- Job: front cross beam of a tracked cleaning robot; joins electrics tub, track frames and brush head.
- Datum: tub's front wall (x 0), centreline (y 0), glass (z 0).
- On the wall:
  - tub studs M6, y ±88, z 60 and 108
  - frame tabs M6, y ±257.5 and ±319, z 92 and 111
  - two head hinges, four M6 each, y ±190 ±21, z 96 ±10
  - stop block M6, y ±16, z 58
  - cable glands 12 mm, y ±120, z 57; socket 20 mm, y 40, z 100
- Top plane z 128: track covers M5, x 14.5, y ±220 and ±302; lid hinges M5, x 18.5, y ±69 and ±141, screwed from below.
- Bottom plane z 40: bay floors M5, x 14.5, y ±168 and ±222; sensors 12 mm, x 18.5, y ±282.5.
- Load: 600 N along x at one head hinge.
- Outdoors, wet. 300 a year.

Everything meets on one upright wall and two level planes, so I fold a shallow tray from 2.5 mm 5052 sheet that opens forward. Its web lies flat on the tub; the top and bottom flanges give the two planes, 88 mm apart, and stiffen the web against the hinge load. The end flanges close the tray and become the body's corner posts, 718 mm over all, outside the frame tabs.

All flanges reach 32 mm forward of the web, which leaves metal in front of the sensor holes. One laser blank carries every hole, so their positions don't depend on drilling jigs. Covers and bay floors screw into clinch nuts, because 2.5 mm of aluminium is too thin for a lasting M5 thread. Below each lid hinge hole a 12 mm hole in the bottom flange lets the driver through. Powder coat protects it outdoors.

The model, in FreeCAD:

```python
"""Front member. Here x 0 is the web's front face, 2.5 mm ahead of the tub's wall; constants that end in _X count from the robot's middle."""

import math
import FreeCAD as App
import Part
from FreeCAD import Vector

X, Y, Z = Vector(1, 0, 0), Vector(0, 1, 0), Vector(0, 0, 1)
SIDES = (1, -1)  # left, right; also front, rear
PILOT = 0.3  # play of a spigot or panel fitting in a laser-cut hole
GAP = 0.4  # open seam between folded edges
CLEAR = {3: 3.4, 4: 4.5, 5: 5.5, 6: 6.6, 8: 9}
CLINCH = {5: (6.4, 8.7, 2), 6: (8.7, 11, 4)}  # shank, body, height
FRAME_T = 2.5
FRAME_BOTTOM, FRAME_TOP = 40, 128
WEB_X, POST_W, POST_Y = 328, 32, 359
POST_HOLES = [(17, 64), (17, 107)]
RAIL_Y = 338
RAIL_SCREW_IN = 19
RAIL_SCREW_Z = (92, 111)
INNER_Y = 241  # outer face of the inner track frame
INNER_IN = INNER_Y - FRAME_T
TUB_STUDS = [(s * 88, z) for s in SIDES for z in (60, 108)]
TAB_SCREW_Y = (RAIL_Y - RAIL_SCREW_IN, INNER_IN + RAIL_SCREW_IN)
DECK_SCREW_X = 340
DECK_SCREW_Y = (220, 302)
BAY_SCREW_Y = (168, 222)
TETHER_Z = 64  # eye for the safety rope, in the middle of the rear wall
AXLE_Z = 60
TRACK_Y = 282.5
IDLER_SPIGOT = (12, FRAME_T + 0.5)
TENSION_RISE = 7
TENSION_FACES = [(RAIL_Y, 1), (INNER_Y - IDLER_SPIGOT[1], -1)]
PIVOT_Z = 96
PIVOT_Y = 190
LUG_HOLES = [(a * 21, b * 10) for a in SIDES for b in SIDES]
LUG_SCREWS = [(s * PIVOT_Y + y, PIVOT_Z + z) for s in SIDES for y, z in LUG_HOLES]
DEPTH_Z = 58
DEPTH_SCREWS = (-16, 16)
HINGE_X = 354
HINGE_Y = 105
HINGE_FEET = [(-10, -36), (-10, 36)]
DRIVER_ACCESS = 12
SENSOR_X = 344
GLAND_AT = (120, 57)
SOCKET_AT = (40, 100)
CHARGE_AT = (-125, 100)
VENT_AT = (0, 100)
HINGE_SPOTS = [(HINGE_X + x, s * HINGE_Y + y) for s in SIDES for x, y in HINGE_FEET]


def side_view(y=0.0):
    return App.Placement(Vector(0, y, 0), App.Rotation(X, 90))


def end_view(x=0.0):
    return App.Placement(Vector(x, 0, 0), App.Rotation(Vector(1, 1, 1), 120))


def top_view(z=0.0):
    return App.Placement(Vector(0, 0, z), App.Rotation())


def block(xs, ys, zs):
    return Part.makeBox(*(abs(b - a) for a, b in (xs, ys, zs)), Vector(min(xs), min(ys), min(zs)))


def holes(plane, d, spots=((0, 0),), reach=FRAME_T):
    """Through holes that reach to both sides of the plane."""
    return [Part.makeCylinder(d / 2, 2 * reach, Vector(x, y, -reach)).transformed(plane.toMatrix()) for x, y in spots]


def folded(corners, t):
    """Section through folded sheet from the corners of its middle line; the inside radius is t."""
    corners = [Vector(x, y, 0) for x, y in corners]
    ways = [(b - a).normalize() for a, b in zip(corners, corners[1:])]
    stations = [(corners[0], ways[0])]
    for corner, a, b in zip(corners[1:], ways, ways[1:]):
        half, middle = a.getAngle(b) / 2, t + t / 2
        crown = corner + (b - a).normalize() * (middle / math.cos(half) - middle)
        stations += [(corner - a * (middle * math.tan(half)), a), (crown, (a + b).normalize()), (corner + b * (middle * math.tan(half)), b)]
    stations.append((corners[-1], ways[-1]))
    faces = [[at + Z.cross(way) * (s * t / 2) for at, way in stations] for s in SIDES]
    edges = [Part.LineSegment(faces[0][k], faces[1][k]).toShape() for k in (0, -1)]
    for p in faces:
        edges += [Part.LineSegment(p[k], p[k + 1]).toShape() for k in range(0, len(p), 3)]
        edges += [Part.Arc(*p[k:k + 3]).toShape() for k in range(1, len(p) - 1, 3)]
    return Part.Face(Part.Wire(Part.sortEdges(edges)[0]))


def end_wall_holes(x, front, way=1):
    """Holes that the tub's end wall and the cross member's web have in common; way is -1 in a piece that is turned round."""
    wall, (y, z) = end_view(x), SOCKET_AT if front else CHARGE_AT
    cuts = holes(wall, 12 + PILOT, [(s * GLAND_AT[0], GLAND_AT[1]) for s in SIDES] + ([] if front else [VENT_AT]))
    cuts += holes(wall, 20 + PILOT, [(way * y, z)])
    if front:
        cuts += holes(wall, CLEAR[6], [(y, DEPTH_Z) for y in DEPTH_SCREWS])
    else:
        cuts += holes(wall, CLEAR[8], [(0, TETHER_Z)])
    return cuts


front = True

t = FRAME_T
top, bottom, end = FRAME_TOP - t / 2, FRAME_BOTTOM + t / 2, POST_Y - t / 2

channel = folded([(POST_W, top), (-t / 2, top), (-t / 2, bottom), (POST_W, bottom)], t)
channel = channel.transformed(side_view(2 * t - POST_Y).toMatrix())
member = channel.extrude(Y * (2 * (POST_Y - 2 * t)))
posts = folded([(POST_W, end), (-t / 2, end), (-t / 2, -end), (POST_W, -end)], t)
posts = posts.translated(Z * (FRAME_BOTTOM + 2 * t))
pieces = [posts.extrude(Z * (FRAME_TOP - FRAME_BOTTOM - 4 * t))]
cuts = []
for s in SIDES:
    pieces.append(block((t, POST_W), (s * (POST_Y - t), s * POST_Y), (FRAME_BOTTOM, FRAME_TOP)))
    cuts += holes(side_view(s * end), CLEAR[5], POST_HOLES)
for z in (top, bottom):
    pieces.append(block((t, POST_W), (t + GAP - POST_Y, POST_Y - t - GAP), (z - t / 2, z + t / 2)))
member = member.multiFuse(pieces).removeSplitter()

web = end_view(-t / 2)
cuts += end_wall_holes(-t / 2, front, 1 if front else -1)
cuts += holes(web, CLEAR[6], TUB_STUDS + [(s * y, z) for s in SIDES for y in TAB_SCREW_Y for z in RAIL_SCREW_Z])
cuts += holes(top_view(top), CLINCH[5][0], [(DECK_SCREW_X - WEB_X, s * y) for s in SIDES for y in DECK_SCREW_Y])
cuts += holes(top_view(bottom), CLINCH[5][0], [(DECK_SCREW_X - WEB_X, s * y) for s in SIDES for y in BAY_SCREW_Y])
cuts += holes(top_view(bottom), 12 + PILOT, [(SENSOR_X - WEB_X, s * TRACK_Y) for s in SIDES])
if front:
    cuts += holes(web, CLEAR[6], LUG_SCREWS)
    for z, d in ((top, CLEAR[5]), (bottom, DRIVER_ACCESS)):
        cuts += holes(top_view(z), d, [(x - WEB_X, y) for x, y in HINGE_SPOTS])
else:
    cuts += holes(web, CLEAR[6], [(s * (y + way * TENSION_RISE), AXLE_Z) for s in SIDES for y, way in TENSION_FACES])

result = member.cut(cuts)
Part.show(result)
```
